Centre section of a micro steering servo's case. It holds the motor, the angle sensor and a gear pin. Sizes in mm from the middle of its lower rim, X along the case, Z up.
- Enters a 23.2×12.4 pocket; base at Z 0, gear cover at Z 10.5.
- Motor, from below: X −6.2, Ø10, flats 8 apart facing the ends, front at Z 9.3, nose Ø4×1.
- Sensor, from below: X 5.4, Ø9×3.6, front at Z 9.3, bush Ø3.6×1, peg Ø1.2 at X 8.6.
- Steel pin Ø1: X −0.6, foot at Z 8.7, 10 N sideways at stall.
- Gear Ø9.62 on that pin, Z 10.7 to 11.5, in the cover's chamber, 10.2 wide.
- Base tongues, 0.6 high: outer faces at Y ±5.55 (10 long) and X −10.95 (4 wide).
- Four Ø1 screws pass at X ±10.1, Y ±4.7.
- 200,000 a year.

The motor, sensor and pin must keep their distances, so one 1.2 mm deck locates all three. At 200,000 a year the part is moulded in ABS.

The motor's nose and the sensor's bush press into holes 0.04 mm under size. A partition 0.15 mm from the motor's flat keeps it from turning. The sensor's peg enters a slot that is long toward the axis, so it sets the angle without fighting the bush.

The pin's blind seat is 2 mm deep. A boss 0.2 mm high lengthens it and lifts the gear clear of the deck.

The motor leaves only 0.9 mm of side wall. Material stays in the corners for the screws, whose holes narrow from both ends so that two mould pins can meet halfway.

Rebates take the base's tongues. A lip 0.8 mm high locates the cover, and is broken for 6.4 mm on each side because the gear would hit it there.

The model, in FreeCAD:

```python
"""Middle body. Origin: the middle of its lower rim."""

import math
import FreeCAD as App
import Part
from FreeCAD import Vector

LENGTH = 23
THICK = 12.2
BASE_SEAM, GEAR_SEAM = 5.5, 16
CORNER_R, EDGE_R = 0.4, 0.3
DRAFT = 0.5
WALL, FLOOR, INSIDE_R = 1.0, 1.2, 0.25
SMALL_CHAMFER = 0.2
LIP_W, LIP_H, LIP_PLAY, LIP_DRAFT, LIP_BREAK = 1.0, 0.8, 0.05, 5, 6.4
LAP_W, LAP_H, LAP_SIDE, LAP_END, LAP_PRESS = 0.45, 0.6, 10, 4, 0.02
STANDOFF = 0.15  # between faces that must not hold the case open
BODY_H = GEAR_SEAM - BASE_SEAM
DECK_UNDER = GEAR_SEAM - FLOOR
SCREW_INSET = 1.4
SCREW_CLEAR_D = 1.1
SCREWS = [(i * (LENGTH / 2 - SCREW_INSET), j * (THICK / 2 - SCREW_INSET)) for i in (1, -1) for j in (1, -1)]
STAGE_1_CENTRES = 5.6
STAGE_4_CENTRES = 6
END_PLAY = 0.2
PIN_PRESS = 0.015
SEAT_PRESS = 0.04
OUTPUT_X = 5.4
IDLER_X = OUTPUT_X - STAGE_4_CENTRES
MOTOR_X = IDLER_X - STAGE_1_CENTRES
FIRST_Z = GEAR_SEAM + END_PLAY
PIN_D, PIN_L, PIN_Z = 1, 12, 14.2
PIN_BOSS_D = 3.2
MOTOR_D = 10
MOTOR_FLATS = 8
NOSE_D = 4
POCKET_PLAY = 0.2
POT_D = 9
POT_BUSH_D = 3.6
POT_PEG_D, POT_PEG_X, PEG_PLAY, PEG_SLOT_L = 1.2, 3.2, 0.04, 1.4
NEST_H = 3.3


def outline(arcs, z, inset=0.0):
    """The closed wire at level z along arcs (x, y, radius), listed anticlockwise and joined by their tangents; a hollow arc has a negative radius."""
    angles = []
    for (x1, y1, r1), (x2, y2, r2) in zip(arcs, arcs[1:] + arcs[:1]):
        along = (r1 - r2) / math.hypot(x2 - x1, y2 - y1)
        angles.append(math.atan2(y2 - y1, x2 - x1) - math.acos(round(along, 12)))
    curves = []
    for i, (x, y, r) in enumerate(arcs):
        start, end = angles[i - 1], angles[i]
        if r > 0:
            sweep = (end - start) % (2 * math.pi)
        else:
            sweep = -((start - end) % (2 * math.pi))
        r -= inset
        curves.append([Vector(x + r * math.cos(a), y + r * math.sin(a), z)
                       for a in (start, start + sweep / 2, start + sweep)])
    edges = []
    for points, following in zip(curves, curves[1:] + curves[:1]):
        edges.append(Part.Arc(*points).toShape())
        if (following[0] - points[2]).Length > 1e-5:
            edges.append(Part.LineSegment(points[2], following[0]).toShape())
    return Part.Wire(edges)


def drafted(arcs, z, height, angle=DRAFT):
    """The outline at level z, drawn up by height and narrowing on its way."""
    inset = height * math.tan(math.radians(angle))
    return Part.makeLoft([outline(arcs, z), outline(arcs, z + height, inset)], True, True)


def prism(arcs, z, height):
    return Part.Face(outline(arcs, z)).extrude(Vector(0, 0, height))


def block(x, z, height, angle=DRAFT):
    """A block from x into the wall at the output's end; its face at x leans inwards from level z."""
    lean = abs(height) * math.tan(math.radians(angle))
    end, width = (LENGTH - WALL) / 2, THICK - WALL
    side = Part.makePolygon([
        Vector(x, -width / 2, z),
        Vector(end, -width / 2, z),
        Vector(end, -width / 2, z + height),
        Vector(x + lean, -width / 2, z + height),
        Vector(x, -width / 2, z),
    ])
    return Part.Face(side).extrude(Vector(0, width, 0))


def slot(x1, x2, radius):
    return [(x2, 0, radius), (x1, 0, radius)]


def room_slot(inset=0.0):
    """The inside of the case: round about the motor and the gears, which leaves the corners solid for the screws."""
    return slot(MOTOR_X, OUTPUT_X, THICK / 2 - WALL - inset)


def lead_in(d, x, z, way, size=SMALL_CHAMFER):
    """The cone that chamfers a hole of diameter d at its mouth z; way is +1 if the hole runs up from there."""
    return Part.makeCone(d / 2 + size, d / 2, size, Vector(x, 0, z), Vector(0, 0, way))


def screw_way(x, y, z, depth):
    """A screw's clearance hole from its mouth at z, narrowing with the draft."""
    mouth = SCREW_CLEAR_D / 2 + abs(depth) * math.tan(math.radians(DRAFT))
    return Part.makeCone(mouth, SCREW_CLEAR_D / 2, abs(depth), Vector(x, y, z), Vector(0, 0, depth))


under = DECK_UNDER - BASE_SEAM
partition = MOTOR_X + MOTOR_FLATS / 2 + STANDOFF

cx, cy = LENGTH / 2 - CORNER_R, THICK / 2 - CORNER_R
body = drafted([(cx, cy, CORNER_R), (-cx, cy, CORNER_R), (-cx, -cy, CORNER_R), (cx, -cy, CORNER_R)], 0, BODY_H)

# The walls are as thick as the deck, except where the motor needs the room
# The motor's round pocket keeps its play at its full depth in spite of the draft
pocket_r = (MOTOR_D + POCKET_PLAY) / 2 + under * math.tan(math.radians(DRAFT))
room_r = THICK / 2 - FLOOR
neck_y = room_r + CORNER_R
neck_x = MOTOR_X + math.sqrt((pocket_r + CORNER_R) ** 2 - neck_y ** 2)
end_x = CORNER_R - (LENGTH - WALL - FLOOR) / 2
end_y = math.sqrt((pocket_r - CORNER_R) ** 2 - (end_x - MOTOR_X) ** 2)
room = drafted([
    (OUTPUT_X, 0, room_r),
    (neck_x, neck_y, -CORNER_R),
    (MOTOR_X, 0, pocket_r),
    (end_x, end_y, CORNER_R),
    (end_x, -end_y, CORNER_R),
    (MOTOR_X, 0, pocket_r),
    (neck_x, -neck_y, -CORNER_R),
], 0, under)
room = room.makeFillet(INSIDE_R, [e for e in room.Edges if e.CenterOfMass.z > under - 0.01])
body = body.cut(room)

# The lapped joint between base and body: both long sides, where it is a push fit, and the motor's end only, so that it closes one way round
inward = WALL / 2
side, end = LAP_W + inward - LAP_PRESS, LAP_W + inward + LIP_PLAY
side_l, end_l = LAP_SIDE + 2 * LIP_PLAY, LAP_END + 2 * LIP_PLAY
lap_y = THICK / 2 - WALL - inward
lap_h = LAP_H + STANDOFF
body = body.cut([
    Part.makeBox(side_l, side, lap_h, Vector(-side_l / 2, lap_y, 0)),
    Part.makeBox(side_l, side, lap_h, Vector(-side_l / 2, -lap_y - side, 0)),
    Part.makeBox(end, end_l, lap_h, Vector(WALL + inward - LENGTH / 2 - end, -end_l / 2, 0)),
])

# Lip that locates the gear cover, broken where the first gear passes
lip = drafted(room_slot(LIP_PLAY), BODY_H, LIP_H, LIP_DRAFT)
lip = lip.common(block(WALL + LIP_PLAY - LENGTH / 2, BODY_H, LIP_H, LIP_DRAFT))
lip_inside = prism(room_slot(LIP_PLAY + LIP_W), BODY_H, LIP_H)
lip_inside = lip_inside.common(block(WALL + LIP_PLAY + LIP_W - LENGTH / 2, BODY_H, LIP_H, 0))
lip = lip.cut(lip_inside)
lip = lip.cut(Part.makeBox(LIP_BREAK, THICK, LIP_H, Vector(IDLER_X - LIP_BREAK / 2, -THICK / 2, BODY_H)))
body = body.fuse(lip).removeSplitter()

# Nest under the deck: one face clocks the motor by its flat, the pocket guides the potentiometer
body = body.fuse(block(partition, under, -NEST_H)).removeSplitter()
nest_z = under - NEST_H
body = body.cut(Part.makeCylinder((POT_D + POCKET_PLAY) / 2, NEST_H, Vector(OUTPUT_X, 0, nest_z)))
body = body.cut(lead_in(POT_D + POCKET_PLAY, OUTPUT_X, nest_z, 1))

hollow_r = POT_D / 2 + FLOOR
left = partition + FLOOR + EDGE_R
low = PIN_BOSS_D / 2 + EDGE_R
high = (THICK - 2 * FLOOR - WALL / 2) / 2 - EDGE_R
hollow = drafted([
    (left, low, EDGE_R),
    (OUTPUT_X - math.sqrt((hollow_r + EDGE_R) ** 2 - low ** 2), low, EDGE_R),
    (OUTPUT_X, 0, -hollow_r),
    (OUTPUT_X - math.sqrt((hollow_r + EDGE_R) ** 2 - high ** 2), high, EDGE_R),
    (left, high, EDGE_R),
], nest_z, NEST_H)
body = body.cut([hollow, hollow.mirror(Vector(0, 0, 0), Vector(0, 1, 0))])

# Boss and lower seat of the idler pin, cored from below
body = body.fuse(Part.makeCylinder(PIN_BOSS_D / 2, FIRST_Z - GEAR_SEAM, Vector(IDLER_X, 0, BODY_H))).removeSplitter()
body = body.cut(Part.makeCylinder((PIN_D - PIN_PRESS) / 2, PIN_L, Vector(IDLER_X, 0, PIN_Z - BASE_SEAM)))
body = body.cut(lead_in(PIN_D - PIN_PRESS, IDLER_X, FIRST_Z - BASE_SEAM, -1))
body = body.cut(Part.makeCylinder(WALL / 2, NEST_H, Vector(IDLER_X, 0, PIN_Z - FLOOR - BASE_SEAM - NEST_H)))

# Deck holes: the motor's nose and the potentiometer's bush are pressed in, and a slot clocks it by its peg
for x, d in ((MOTOR_X, NOSE_D - SEAT_PRESS), (OUTPUT_X, POT_BUSH_D - SEAT_PRESS)):
    body = body.cut(Part.makeCylinder(d / 2, FLOOR, Vector(x, 0, under)))
    body = body.cut(lead_in(d, x, under, 1))
peg_x = OUTPUT_X + POT_PEG_X
peg_r = (POT_PEG_D + PEG_PLAY) / 2
reach = PEG_SLOT_L / 2 - peg_r
body = body.cut(prism(slot(peg_x - reach, peg_x + reach, peg_r), under, FLOOR))
body = body.cut(drafted(slot(peg_x - reach, peg_x + reach, peg_r + SMALL_CHAMFER), under, SMALL_CHAMFER, 45))

# Screw holes, drafted from both ends
for x, y in SCREWS:
    body = body.cut(screw_way(x, y, 0, BODY_H / 2))
    body = body.cut(screw_way(x, y, BODY_H, -BODY_H / 2))

result = body.removeSplitter()
Part.show(result)
```
